Load-carrying block of a rail carriage; 60,000 a year. Datum: x from the rail's centre plane, y up from the block's underside.

- Load: 10 kN occasionally, down, up or sideways; 1.5 kN for 5,000 km.
- Loaded 3 mm balls: x ±7.25, y 9.9 and 5.3. They press outward at 45 degrees, the upper rows upward and the lower rows downward.
- Unloaded balls return at x ±12.91, y 12.19 and 3.01.
- Table: face at y 19.7, 47 wide; M5 screws at x ±19, or M4 cap screws from below (heads 7 across).
- Each end cap: M2.5 screws at x ±13.3, y 7.6, entering 4 mm; pegs 2.04 across and 3 long at x ±7.5, y 17.
- Ball retainers: the upper one reaches y 11.9. The lower ones seat on faces at x ±7 and ±10.2, under a roof at y 2.1.
- Rail, in the slot: 15 wide between y 7 and 8.2, top at y 10.
- Room: 33 mm along the rail; 125 g.

The raceways must be hard and the threads tough, so I choose 20MnCr5, carburised in the slot only. Everything except holes, head pockets and the raceways' ends keeps one section, so the block is cut from cold-drawn profile and ground where it matters.

- Length is 27 mm, for nine balls a row: 10,000 / (18 × cos 45°) = 790 N each on average. The mass is 14.1 cm³ × 7.8 = 110 g.
- Raceway radius is 1.56 mm, 0.52 of the ball. It opens by 0.015 mm over the last 4.5 mm to ease balls into load.
- Return bores are 3.3 mm, flared to 3.5 mm at the ends so that balls enter without catching.
- The slot's roof is at y 12, which leaves 7.1 mm of bridge under the top recesses. Lift at 10 kN stresses it to about 510 MPa nominal.
- Pockets 7.6 mm wide take the M4 heads and leave 8 mm of flange. They come within 0.64 mm of the return bores, the thinnest wall.

The part in CadQuery (millimetres):

```python
"""Body."""

from math import cos, radians, sin, tan
import cadquery as cq

SYSTEM_H, BED_GAP = 24, 4.3
BALL_D = 3
RACE_D = 3.12  # groove radius 0.52 ball diameters
CROWN, CROWN_L = 0.015, 4.5  # ground relief at each end of a raceway: more than a ball is squeezed at working load
PASSAGE_D = 3.3
MOUTH_D = 3.5
MOUTH_ANGLE = 60
ROW_X, ROW_MID, ROW_RISE = 7.25, 7.6, 2.3
TURN_R, LOOP_TILT, CONTACT = 3.05, 22, 45
BODY_L, BODY_W, BODY_H = 27, 47, SYSTEM_H - BED_GAP
RECESS_INNER, RECESS_OUTER, RECESS_DEPTH, RECESS_R, TOP_CHAMFER = 6.6, 13.1, 0.6, 1.5, 0.5
BAND_H, EDGE_X, EDGE_Y = 5.5, 23.3, 12.5  # the ground reference band stands proud of the flange's edge
FOOT_X, FOOT_H, LEG_X, LEG_LEAN, SWEEP_Y = 16.4, 1.5, 17.3, 5, 4.4
SLOT_W, SLOT_H, REBATE_X, REBATE_H, ROOT_R = 15.5, 12, 10.2, 2.1, 0.5
SHOULDER_X = 7  # the raceways run on 52 degrees past the line of contact, since the patch climbs as the legs spread under lift
TABLE_PITCH, TABLE_THREAD, TABLE_SINK = 38, 5, 5.3  # ISO 12090-1 size 15 flange: M5, 38 apart
FLANGE_H, SCALLOP_D = 8, 7.6  # seat for an ISO 4762 M4 head from below
SCREW_X, SCREW_THREAD = 13.3, 2.5
SCREW_TAP_DEPTH = 6.5
SCREW_CORE = 2.05
SCREW_CORE_DEPTH = 8
PEG_X = 7.5
PEG_Y = 17
PEG_D = 2
PEG_HOLE_DEPTH = 4.5
LOOPS = [(side, level) for side in (1, -1) for level in (1, -1)]


def pair(x, y):
    return [(x, y), (-x, y)]


def rows(shift=0, angle=CONTACT):
    """The four rows of loaded balls, shifted outward at this angle from level."""
    return [(side * (ROW_X + shift * cos(radians(angle))), ROW_MID + level * (ROW_RISE + shift * sin(radians(angle)))) for side, level in LOOPS]


RACES = rows((BALL_D - RACE_D) / 2)
BORES = rows(2 * TURN_R, LOOP_TILT)
SCREWS, PEGS, TABLE_HOLES = pair(SCREW_X, ROW_MID), pair(PEG_X, PEG_Y), pair(TABLE_PITCH / 2, 0)


def near(x, y):
    return cq.selectors.NearestToPointSelector((x, y, 0))


side, band, floor = BODY_W / 2, BODY_H - BAND_H, BODY_H - RECESS_DEPTH
upper, lower = ROW_MID + ROW_RISE, ROW_MID - ROW_RISE

# the right half, drawn from the slot round the leg and flange to the top
body = (
    cq.Workplane("XY")
    .moveTo(0, SLOT_H)
    .lineTo(SHOULDER_X, SLOT_H)
    .lineTo(SHOULDER_X, upper)
    .lineTo(SLOT_W / 2, upper)
    .lineTo(SLOT_W / 2, lower)
    .lineTo(SHOULDER_X, lower)
    .lineTo(SHOULDER_X, REBATE_H)
    .lineTo(REBATE_X, REBATE_H)
    .lineTo(REBATE_X, 0)
    # the right flank, from the foot's chamfer through the hollow sweep to the flange's edge
    .lineTo(FOOT_X, 0)
    .lineTo(LEG_X, FOOT_H)
    .lineTo(LEG_X + (SWEEP_Y - FOOT_H) * tan(radians(LEG_LEAN)), SWEEP_Y)
    .tangentArcPoint((EDGE_X, EDGE_Y), relative=False)
    .lineTo(EDGE_X, band + EDGE_X - side)
    .lineTo(side, band)
    .lineTo(side, BODY_H - TOP_CHAMFER)
    .lineTo(side - TOP_CHAMFER, BODY_H)
    .lineTo(RECESS_OUTER + RECESS_DEPTH, BODY_H)
    .lineTo(RECESS_OUTER, floor)
    .lineTo(RECESS_INNER, floor)
    .lineTo(RECESS_INNER - RECESS_DEPTH, BODY_H)
    .lineTo(0, BODY_H)
    .close()
    .extrude(BODY_L / 2, both=True)
    .edges(near(SHOULDER_X, SLOT_H) + near(REBATE_X, REBATE_H))
    .fillet(ROOT_R)
    .edges(near(RECESS_INNER, floor) + near(RECESS_OUTER, floor))
    .fillet(RECESS_R)
    .mirror("YZ", union=True)
)
body = body.pushPoints(RACES).circle(RACE_D / 2).cutThruAll()

# the crown eases each ball into the load, and a chamfer breaks the edge before it
inward = cq.Vector(0, 0, -1)
crown = cq.Solid.makeCone(RACE_D / 2 + CROWN, RACE_D / 2, CROWN_L, cq.Vector(0, 0, 0), inward)
mouth = cq.Solid.makeCone(MOUTH_D / 2, 0, MOUTH_D / 2 / tan(radians(MOUTH_ANGLE / 2)), cq.Vector(0, 0, 0), inward)

for end in (1, -1):
    plane = cq.Plane(origin=(0, 0, end * BODY_L / 2), xDir=(end, 0, 0), normal=(0, 0, end))
    body = (
        body.copyWorkplane(cq.Workplane(plane))
        .pushPoints(BORES)
        .cskHole(PASSAGE_D, MOUTH_D, MOUTH_ANGLE, BODY_L)
        .pushPoints(RACES)
        .cutEach(lambda loc: crown.moved(loc), True)
        .pushPoints(RACES)
        .cutEach(lambda loc: mouth.moved(loc), True)
        .pushPoints(SCREWS)
        .hole(SCREW_THREAD, SCREW_TAP_DEPTH)
        .pushPoints(SCREWS)
        .hole(SCREW_CORE, SCREW_CORE_DEPTH)
        .pushPoints(PEGS)
        .hole(PEG_D, PEG_HOLE_DEPTH)
    )

table = cq.Plane(origin=(0, BODY_H, 0), xDir=(1, 0, 0), normal=(0, 1, 0))
body = (
    body.copyWorkplane(cq.Workplane(table))
    .pushPoints(TABLE_HOLES)
    .cskHole(TABLE_THREAD, TABLE_SINK, 90, FLANGE_H)
)
scallops = (
    cq.Workplane("XZ")
    .pushPoints(pair(TABLE_PITCH, 0))
    .slot2D(TABLE_PITCH + SCALLOP_D, SCALLOP_D)
    .extrude(FLANGE_H - BODY_H)
)

result = body.cut(scallops)
```
